Please design the lid for a wiring pocket in the flat underside of a drone's arm fitting. From the fitting's centre, the pocket's corners are at (38, ±15), (4, ±35) and (-24, ±17) mm, rounded to 7 mm. M3 threads wait at (35.5, ±24) and (-12, ±31). Retaining clips of 5.5 mm radius sit at the lid's own level round (-3.7, ±43.7), and two turning collars, 48 mm across on axes 21.5 mm above this face, come within 43.5 mm of the centre along lines at ±60°. The lid keeps out spray and fingers, carries nothing, and comes off whenever a cable is changed. 300 are needed yearly.

A flat lid is enough, so it is laser-cut from 1 mm 6061-T6 sheet and anodised. Thinner sheet would save little on so small a piece.

The outline follows the pocket with a lap of about 3 mm at front and back. At the sides it can't spread freely: the edge stops at y = 37, which leaves just over 1 mm to the clips. Further forward it steps in to y = 29.5, to stay clear of the collars. Four 3.4 mm holes give the M3 screws room to find their threads. All corners are rounded to 3 mm, for the hands that take it off. Spray that gets past the bare metal joint is not stopped by a gasket, so the wiring inside has to stand damp.

The model, in build123d:

```python
"""Junction cover."""

from build123d import *

CLEAR = {3: 3.4, 4: 4.5, 5: 5.5}  # clearance holes
COVER_SCREWS = [(35.5, 24), (-12, 31)]
COVER_T = 1


def both_sides(points):
    """The points, then their mirror images across y = 0 on the way back."""
    return [*points, *((x, -y) for x, y in reversed(points))]


def outline(points, radius=0, plane=Plane.XY):
    with BuildSketch(plane) as sketch:
        Polygon(*points, align=None)
        if radius:
            fillet(sketch.vertices(), radius)
    return sketch.sketch


shape = outline(both_sides([(41, 29.5), (22, 29.5), (0, 37), (-11, 37), (-27, 21)]), 3)
holes = {CLEAR[3]: both_sides(COVER_SCREWS)}
thick = COVER_T

with BuildPart() as part:
    with BuildSketch():
        add(shape)
        for d, places in holes.items():
            with Locations(*places):
                Circle(d / 2, mode=Mode.SUBTRACT)
    extrude(amount=thick, dir=(0, 0, 1))

result = part.part
```
